In a dry friction lock, thirteen of these plates alternate with thirteen hard stainless discs, 0.6 mm thick, 75 mm outside and 56 mm inside, in a basket, where 16.6 mm of height is free and a shim of about 1 mm fills the rest. The basket is 75.6 mm wide inside and 88 mm outside, with four through slots 16 mm wide at 60, 120, 240 and 300° that must take the torque, and a hub of 52 mm turns in the middle. Under 7.7 kN of clamp each plate passes up to 36 N m with as little backlash as sliding allows, and 260 are needed a year.

Bronze against hard stainless runs dry without seizing, so these plates are phosphor bronze strip. Thirteen share 7.8 mm of height, which makes them 0.6 mm thick.

A ring from 57 to 75 mm clears the hub by 2.5 mm and sees 7,700 / 1,866 = 4.1 MPa. Four tabs reach into the slots. Each pushes with 36 N m / (4 × 0.04 m) = 225 N on about 5.8 × 0.6 mm, or 65 MPa.

The laser cuts the outline, but its edge is too rough for the fit, so the tabs' flanks are milled to 15.96 mm. That leaves 0.04 mm of play. A round relief of 1.6 mm radius at each tab's root clears the basket's corner, so the flanks bear and not the root. Tumbling takes off burrs, which would hold the faces apart.

The model, in OpenSCAD:

```openscad
// Outer disc.

$fn = 360;

DISC_T = 0.6;
DISC_D = 75;
DISC_PLAY = 0.04;
OUTER_BORE = 57;
TABS = [60, 120, 240, 300];
TAB_WIDE = 16;
ROOT_R = 1.6;
BLADE_D = 88;

// A slot with round ends between two centres.
module oblong(start, end, width) {
    hull()
        for (p = [start, end])
            translate(p) circle(d = width);
}

// Radial slots that run out from r; 0° lies at -y and 90° at -x.
module notches(angles, width, r) {
    for (angle = angles)
        rotate(-angle)
            oblong([0, -r], [0, -BLADE_D / 2 - 2], width);
}

// A round relief at the root of each tab clears the basket's corner.
module outer_disc_outline() {
    aside = (TAB_WIDE - DISC_PLAY) / 2 + ROOT_R;
    root = sqrt(pow(DISC_D / 2, 2) - pow(aside, 2));
    difference() {
        union() {
            intersection() {
                notches(TABS, TAB_WIDE + ROOT_R, OUTER_BORE / 2);
                circle(BLADE_D / 2 - 0.5);
            }
            circle(d = DISC_D);
        }
        for (angle = TABS, x = [-aside, aside])
            rotate(-angle)
                oblong([x, -root], [x, -BLADE_D / 2], 2 * ROOT_R);
        circle(d = OUTER_BORE);
    }
}

linear_extrude(DISC_T)
    outer_disc_outline();
```
